This is the fixed half of a drone arm's folding joint, and at full thrust it passes 60 N·m of bending from the arm to the craft. Take the arm axis as x, with zero at the fold pin and the rotor at +x. A 39.9 mm tube with vertical 4.3 mm cross holes at x = -48 and -30 enters from the craft and ends at x = -18, followed by an 8 mm long rubber seal. The moving half, with a lug 24 mm high, whose arm widens from x = 19 on and is 32 mm high at x = 31, turns on a 6 mm shoulder screw 40 mm long at y = 34 and closes against a face at x = 31, where a hand nut with an M52 x 3 thread, starting at x = 12.5, pulls the two together; a swivelling clip 23.8 mm high with a 0.5 mm washer needs an equal pin at y = -34. A cable runs through the middle, it all works in spray, and 12,000 are needed a year.

At 12,000 a year a shape with lugs, bore and thread land belongs in a die, so I cast it in A380 along its bore and machine only the fits. The tube's bore is cut to 40 mm and 48 mm deep: 40 for the tube, 8 for the seal, which then rests on a shoulder. Spot faces give the two M4 cross bolts flat seats on the round barrel.

The lugs stand in pairs on both sides, 24.4 mm apart, so one form serves the fold pin and the clip pin. Their outer faces are cut to 39.8 mm across, which leaves a 40 mm shoulder screw 0.2 mm of play, and the pin holes are reamed to 6 mm.

The M52 x 3 thread is cut on the nose up to the butt face. One slot through it, about 25 mm high and widening to 33 mm at the face, lets the moving lug swing out. The rest of the ring stays whole, because it carries the bending.

The part in FreeCAD (millimetres):

```python
"""Inner hinge half."""

import FreeCAD as App
import Part
from FreeCAD import Vector

TUBE_D = 40
STUB_END = -18
STUB_SCREWS = (-48, -30)
STUB_SEAL_L = 8
INNER_END = -58
PIN_Y = 34
LUG_R = 7.5
LUG_IN = 12.2
LUG_OUT = 19.9
LOCK_D = 52
BUTT_X = 31
FLARE_L, FLARE = 12, 4  # the moving lug's arm widens toward the butt face


def polygon(points):
    return Part.Face(Part.makePolygon(points + points[:1]))


def turned(points):
    """A solid of revolution about z, from (radius, z)."""
    return polygon([Vector(r, 0, z) for r, z in points]).revolve(Vector(0, 0, 0), Vector(0, 0, 1), 360)


def barrel(points):
    """A solid of revolution about x, from (x, radius)."""
    return polygon([Vector(x, r, 0) for x, r in points]).revolve(Vector(0, 0, 0), Vector(1, 0, 0), 360)


def drilled(holes):
    """What the drills take out, with their points."""
    cutters = []
    for at, along, d, depth, kind in holes:
        cutter = turned([(0, -1), (d / 2, -1), (d / 2, depth), (0, depth + 0.3 * d * (kind == "plain"))])
        cutter.Placement = App.Placement(Vector(*at), App.Rotation(Vector(0, 0, 1), Vector(*along)))
        cutters.append(cutter)
    return cutters


STUB_SEAT = 22.2
INNER_HOLES = [((INNER_END, 0, 0), (1, 0, 0), TUBE_D, STUB_END + STUB_SEAL_L - INNER_END, "plain"),
               *(((0, y, LUG_OUT), (0, 0, -1), 6, 2 * LUG_OUT + 3, "ream") for y in (PIN_Y, -PIN_Y)),
               *(((0, y, side * (LUG_OUT + 0.5)), (0, 0, -side), 12, 0.5, "flat") for y in (PIN_Y, -PIN_Y) for side in (1, -1)),
               *(((x, 0, side * (STUB_SEAT + 1.4)), (0, 0, -side), d, depth, kind) for x in STUB_SCREWS for side in (1, -1) for d, depth, kind in ((12, 1.4, "flat"), (4.3, 6, "plain")))]
LOCK_LAND = [(LUG_R + 0.5, LOCK_D / 2 + 0.57), (LUG_R + 1.5, LOCK_D / 2), (BUTT_X, LOCK_D / 2)]


def inner_hinge_throat():
    """The bore from the pins back to the seal's shoulder."""
    return barrel([(-7, 0), (-7, 20.2), (0, 20.4), (0, 0)])


def inner_hinge_blank():
    top = LUG_OUT + 0.3
    arm = polygon([Vector(-27, 10, 0), Vector(0, 10, 0), Vector(0, PIN_Y + LUG_R, 0), Vector(-4, PIN_Y + LUG_R - 0.1, 0)])
    lug = Part.makeCylinder(LUG_R, top, Vector(0, PIN_Y, 0)).fuse(arm.extrude(Vector(0, 0, top))).removeSplitter()
    side_view = [(-28, LUG_IN + 0.6), (0, LUG_IN), (9, LUG_IN + 0.27), (9, top - 0.2), (0, top), (-28, top - 0.6)]
    lug = lug.common(polygon([Vector(x, 0, z) for x, z in side_view]).extrude(Vector(0, 50, 0)))
    lugs = [lug, lug.mirror(Vector(0, 0, 0), Vector(0, 0, 1))]
    lugs += [s.mirror(Vector(0, 0, 0), Vector(0, 1, 0)) for s in lugs]

    half = barrel([(0, 20.4), (0, LOCK_D / 2 + 0.7), *LOCK_LAND, (BUTT_X, 21.4)])
    # The slot that the outer half's lug swings out of
    edge = [(0, LUG_IN), (BUTT_X - FLARE_L, LUG_IN + 0.6), (BUTT_X, LUG_IN + FLARE + 0.4)]
    slot = polygon([Vector(x, 0, side * z) for side in (1, -1) for x, z in edge[::side]])
    half = half.cut(slot.extrude(Vector(0, 30, 0)))
    half = half.fuse(barrel([(INNER_END, 0), (INNER_END, 22.8), (-8, 23.6), (-2, 25.7), (0, 25.8), (0, 0)])).removeSplitter()
    for s in lugs:
        half = half.fuse(s)
    half = half.removeSplitter()
    half = half.cut(barrel([(INNER_END, 0), (INNER_END, 20.7), (INNER_END + 1, 19.7), (0, 18.5), (0, 0)]))
    return half.cut(inner_hinge_throat()).removeSplitter()


piece = inner_hinge_blank()
for cutter in drilled(INNER_HOLES):
    piece = piece.cut(cutter)

result = piece.removeSplitter()
Part.show(result)
```
